People will touch this motor while it is running, and its housing can reach 85 °C. We need a warning sign on the left side face.

The face is painted aluminium, flat and about 35 mm wide at its narrowest, centred on the shaft's axis. Behind the mounting face it is free from 7 mm, where the flange ends, to 48.5 mm, where a seal label begins. Centre the sign 32.4 mm behind the mounting face and 3.8 mm below the axis, upright when the cable outlets are on top. It must survive hose water and wiping. The print is ordered separately. Quantity: 20,000 a year.

The usual shape for a warning is a triangle with its point up, so the label is one too, with 14 mm sides before its corners are rounded. That makes it about 11.5 mm high. It covers 25.8 to 39.0 mm behind the mounting face, which leaves 9.5 mm to the seal label and more to the flange.

Polyester film stands 85 °C and water, where paper would not. It is 0.1 mm thick and self-adhesive, so it lies almost flush with the paint and gives a wiping cloth little edge to catch. The corners are rounded to 0.6 mm, because sharp points of film lift first.

A steel-rule die cuts the outline from the printed sheet.

The part in FreeCAD (millimetres):

```python
"""Warning label."""

import math
import FreeCAD as App
import Part
from FreeCAD import Vector

FILM = 0.1
WARNING_SIDE = 14


def turned(x, y, degrees):
    c, s = math.cos(math.radians(degrees)), math.sin(math.radians(degrees))
    return Vector(x * c - y * s, x * s + y * c, 0)


WARNING_LABEL = [turned(0, WARNING_SIDE / math.sqrt(3), 360 * k / 3) for k in range(3)]

outline = Part.makePolygon([*WARNING_LABEL, WARNING_LABEL[0]])
label = Part.Face(outline).extrude(Vector(0, 0, FILM))
corners = [e for e in label.Edges if e.BoundBox.ZLength > FILM / 2]
label = label.makeFillet(0.6, corners)

result = label
Part.show(result)
```
